This part seats the plus ends of twelve 18650 cells and one edge of a phone in a satellite, three a year. Places are y/z from the craft's axis, heights from a contact board. Cells, 18.4 mm wide, stand at 32.4/−8.8, 18.7/5, 5/18.7, −8.8/32.4, 37.4/10, 23.7/23.7, 10/37.4, −36.5/−36.5, −36.5/−16.5, −16.5/−36.5, −16.5/−16.5 and 3/−26.7. Under each a 7 mm coil, 5.7 mm high when free, must be pressed to 4.8 mm by the cell's 1.2 mm button; a reversed cell must not touch it. The phone, 11.5 mm thick, lies on the diagonal y = −z with its edge at height 8.6. A metal plate, 89.4 mm square with 10.4 mm holes round the coils, supports the part at height 5. Posts of 6 mm pass at 29/39, −41/24, 41/−24 and −26.5/−26.5. Eight M2 screws tie the part down through the plate, at −43.4/−26.5, −26.5/−43.4, −17/43.4, 22/43.4, 43.4/−17, 20.1/−7.4, −7.4/20.1 and −2.8/−13.4; round the first five the plate has lobes of 6 mm. Behind the phone a socket of 11.9 by 5 mm at −36/5.8, with its plug, and a 2.4 mm lead at −24.8/0.5 come up through the part. Under the phone's end a switch at 37.4/−37.4 reaches height 4. The tube is 97.6 mm inside. Launch pulls each cell with 19 N, the phone with 41 N.

The coil sets the main height. A cell's shoulder must stand at 4.8 + 1.2 = 6 mm, so that is the pocket floor. A reversed cell rests there on its flat end, 0.3 mm above the free coil, and makes no contact.

The floor is only 1 mm thick, but the metal plate lies right under it. Round each 8 mm coil hole a collar of 9.8 mm reaches 2.5 mm down into the plate's hole and keeps the coil off the metal.

The pockets are 18.8 mm wide and 9 mm deep. Neighbours 19.4 mm apart would leave walls of 0.6 mm, so I open the pockets into each other by 8 mm and keep stout pillars between them. Cells and phone are bedded in silicone against the launch pull. The phone's slot is 11.9 mm wide, which leaves 0.2 mm for it each side, and five seats take rubber pads that grip its faces.

Such a shape would need a costly mould or long milling. For three a year I print it in nylon powder.

CAD program (CadQuery, mm):

```python
"""Base holder. Lies on the pressure plate. A cell stands on its shoulder here, with its button through the floor; one put in the wrong way round stays clear of the contact."""

import cadquery as cq
from math import atan2, cos, degrees, dist, radians, sin, sqrt

SIDE = 100
HALF = SIDE / 2
CORE_LONG = 77
PRESSURE_GAP = 2
PRESSURE_PLATE = 3
PRESSURE_PLAY = 0.3
PRESSURE_LOBE = 6
PRESSURE_TOP = PRESSURE_GAP + PRESSURE_PLATE
POSTS = [(29, 39), (-41, 24), (41, -24), (-26.5, -26.5)]


def slant(along, out):
    """A place from the phone's own directions: toward its trackball end, and out of its screen."""
    return ((out - along) / sqrt(2), (out + along) / sqrt(2))


CELL_PITCH = 19.4
CELL_ROW = 16.7
CELL_BLOCK, CELL_LONE = (-36.5, -16.5), -21
CELLS = [
    *[slant((k - 1.5) * CELL_PITCH, CELL_ROW) for k in range(4)],
    *[slant((k - 1) * CELL_PITCH, CELL_ROW + CELL_PITCH * sin(radians(60))) for k in range(3)],
    *[(y, z) for y in CELL_BLOCK for z in CELL_BLOCK],
    slant(CELL_LONE, -CELL_ROW),
]
BASE_FLOOR = PRESSURE_TOP + 1  # a cell's shoulder stands on it
PLUS_HOLE = 8
SLEEVE, SLEEVE_DEEP = 9.8, 2.5  # lines the pressure plate round each coil
PAD = 3
PAD_FITTED = 2
CORE, CORE_CHAMFER, PILLAR_CHAMFER, NUT_NOTCH = 93, 8, 2, (9, 3.2)
HOLDER_BACK = 0.5
HOLDER_HIGH = 15
BASE_RIM = 1.5
POCKET, POCKET_GAP = 18.8, 8
LEAD_IN = 0.5
SLOT_LEAD_IN = 0.3
COLLAR, COLLAR_HIGH, POST_HOLE = 8.4, 3, 6.4
HOLDER_SCREW_AT = 43.4
HOLDER_SCREWS = [(-HOLDER_SCREW_AT, -26.5), (-26.5, -HOLDER_SCREW_AT), (-17, HOLDER_SCREW_AT), (22, HOLDER_SCREW_AT), (HOLDER_SCREW_AT, -17)]
BASE_TIES = [*HOLDER_SCREWS, slant(-CELL_PITCH, 9), slant(CELL_PITCH, 9), slant(-7.5, -11.5)]  # three more hold the base holder's middle down on the pressure plate
CABLE_WINDOW = [(-43.5, -5), (-11, -5), (-11, -0.5), (-29.5, 18), (-43.5, 18)]
PORT_RELIEF = [(9, -43.5), (29, -43.5), (16, -30.5)]
SWITCH_NOTCH = (40, -8.6, 7)  # from the middle along the phone, and its two sides
PHONE_LONG, PHONE_WIDE, PHONE_THICK, PHONE_R = 119, 59.8, 11.5, 15
PHONE_BED = 0.2
PAD_LONG = 86
SLOT_FLOOR = (CORE_LONG - PHONE_WIDE) / 2 - PAD_FITTED
FACE_PAD, FACE_PAD_FITTED, FACE_PAD_WIDE, FACE_PAD_HIGH, FACE_PAD_BULGE, FACE_PAD_AT = 2, 1.6, 8, 5, 0.5, 40
FACE_PADS = [(-FACE_PAD_AT, 1), (FACE_PAD_AT, 1), (-FACE_PAD_AT, -1), (0, -1), (FACE_PAD_AT, -1)]  # along the phone, and before or behind it
M2_HOLE = 2.4


def nut_notches(high):
    return (
        cq.Workplane()
        .polarArray(CORE / 2, 0, 360, 4)
        .rect(2 * NUT_NOTCH[1], NUT_NOTCH[0])
        .extrude(high)
        .edges("|Z")
        .fillet(1)
    )


def switch_notch(high):
    start, low, top = SWITCH_NOTCH
    return (
        cq.Workplane()
        .box(HALF, top - low, high, centered=False)
        .edges("|Z")
        .fillet(1.5)
        .translate((start, low, 0))
        .rotate((0, 0, 0), (0, 0, 1), -45)
    )


def cell_pockets():
    """The pockets open into each other and toward the walls, which leaves stout pillars."""
    pockets = cq.Sketch().push(CELLS).circle(POCKET / 2)
    for i, a in enumerate(CELLS):
        for b in CELLS[i + 1:]:
            if dist(a, b) < POCKET + 2:
                middle = ((a[0] + b[0]) / 2, (a[1] + b[1]) / 2)
                angle = degrees(atan2(b[1] - a[1], b[0] - a[0]))
                pockets = pockets.push([middle]).rect(dist(a, b), POCKET_GAP, angle)
    for y, z in CELLS:
        for turn in (0, 90, 180, 270):
            c, s = cos(radians(turn)), sin(radians(turn))
            if y * c + z * s > CORE / 2 - POCKET / 2 - 5:
                pockets = pockets.push([(y + c * POCKET / 2, z + s * POCKET / 2)]).rect(POCKET, POCKET_GAP, turn)
    return pockets.reset().clean()


def holder_outline(height=0):
    """One corner stays nearly square: it is the outer pillar of the corner cell's pocket."""
    edge = CORE / 2
    inner = edge - CORE_CHAMFER
    pillar = edge - PILLAR_CHAMFER
    return (
        cq.Workplane(origin=(0, 0, height))
        .polyline([
            (-pillar, -edge), (inner, -edge), (edge, -inner), (edge, inner),
            (inner, edge), (-inner, edge), (-edge, inner), (-edge, -pillar),
        ])
        .close()
    )


def phone_slot(play):
    """Follows the phone's edge and corners, with a bed for the pad and a lead-in; it lies along x."""
    half = PHONE_THICK / 2 + play
    phone = (
        cq.Workplane(origin=(0, 0, CORE_LONG / 2))
        .box(PHONE_LONG + 2 * play, 2 * half, PHONE_WIDE + 2 * play)
        .edges("|Y")
        .fillet(PHONE_R + play)
    )
    bed = cq.Workplane(origin=(0, 0, SLOT_FLOOR)).box(PAD_LONG + 2, 2 * half, PAD, centered=(True, True, False))
    wide, narrow = half + SLOT_LEAD_IN, half - SLOT_LEAD_IN
    lead_in = (
        cq.Workplane("YZ")
        .polyline([
            (-wide, HOLDER_HIGH),
            (-narrow, HOLDER_HIGH - 2 * SLOT_LEAD_IN),
            (narrow, HOLDER_HIGH - 2 * SLOT_LEAD_IN),
            (wide, HOLDER_HIGH),
        ])
        .close()
        .extrude(PHONE_LONG / 2 - 3, both=True)
    )
    return phone.union(bed).union(lead_in)


def face_pad_seats():
    out = PHONE_THICK / 2 + FACE_PAD_FITTED - FACE_PAD / 2
    middle = HOLDER_HIGH - FACE_PAD_HIGH / 2
    return (
        cq.Workplane()
        .pushPoints([(-along, side * out, middle) for along, side in FACE_PADS])
        .box(FACE_PAD_WIDE + 2 * FACE_PAD_BULGE, FACE_PAD, FACE_PAD_HIGH)
    )


def standoff_bays(wide, high):
    """Open toward the walls."""
    bays = cq.Workplane()
    for y, z in HOLDER_SCREWS:
        turn = 90 * round(degrees(atan2(z, y)) / 90)
        at = (y + wide / 2 * cos(radians(turn)), z + wide / 2 * sin(radians(turn)))
        bays = bays.add(cq.Workplane().center(*at).slot2D(2 * wide, wide, turn).extrude(high))
    return bays.vals()


def holder():
    """Takes one end of every cell and one edge of the phone; z = 0 is the contact board."""
    body = holder_outline(HOLDER_BACK).extrude(HOLDER_HIGH - HOLDER_BACK)
    # the post among the cells has no collar, which would catch them
    collars = cq.Workplane(origin=(0, 0, HOLDER_HIGH)).pushPoints(POSTS[:3]).circle(COLLAR / 2).extrude(COLLAR_HIGH)
    body = body.union(collars)
    body = body.cut(cq.Workplane(origin=(0, 0, BASE_FLOOR)).placeSketch(cell_pockets()).extrude(HOLDER_HIGH))
    for y, z in CELLS:
        body = body.cut(
            cq.Workplane(obj=cq.Solid.makeCone(
                POCKET / 2 - LEAD_IN, POCKET / 2 + LEAD_IN, 2 * LEAD_IN, cq.Vector(y, z, HOLDER_HIGH - 2 * LEAD_IN)
            ))
        )
    body = body.cut(phone_slot(PHONE_BED).rotate((0, 0, 0), (0, 0, 1), -45))
    body = body.cut(face_pad_seats().rotate((0, 0, 0), (0, 0, 1), -45))
    for corners in (CABLE_WINDOW, PORT_RELIEF):
        body = body.cut(cq.Workplane().polyline(corners).close().extrude(HOLDER_HIGH).edges("|Z").fillet(2))
    body = body.cut(cq.Workplane().center(-CORE / 2, 0).rect(CORE / 8, 6).extrude(HOLDER_HIGH))
    body = body.cut(cq.Workplane().pushPoints(CELLS).circle(PLUS_HOLE / 2).extrude(HOLDER_HIGH))
    body = body.cut(cq.Workplane().pushPoints(BASE_TIES).circle(M2_HOLE / 2).extrude(HOLDER_HIGH))
    for posts, top in ((POSTS[:3], HOLDER_HIGH + COLLAR_HIGH), (POSTS[3:], HOLDER_HIGH)):
        body = (
            body.copyWorkplane(cq.Workplane(origin=(0, 0, top)))
            .pushPoints(posts)
            .cskHole(POST_HOLE, POST_HOLE + 2 * LEAD_IN, 90, depth=HOLDER_HIGH + COLLAR_HIGH)
        )
    return body


body = holder()

# room for the plate
body = body.cut(holder_outline().offset2D(-BASE_RIM).extrude(PRESSURE_TOP))
body = body.cut(nut_notches(PRESSURE_TOP))
for bay in standoff_bays(PRESSURE_LOBE + 2 * PRESSURE_PLAY, PRESSURE_TOP):
    body = body.cut(cq.Workplane(obj=bay))

sleeves = cq.Sketch().push(CELLS).circle(SLEEVE / 2).circle(PLUS_HOLE / 2, mode="s").reset()
body = body.union(cq.Workplane(origin=(0, 0, PRESSURE_TOP)).placeSketch(sleeves).extrude(-SLEEVE_DEEP))
body = body.cut(switch_notch(SLOT_FLOOR - 1))

result = body
```
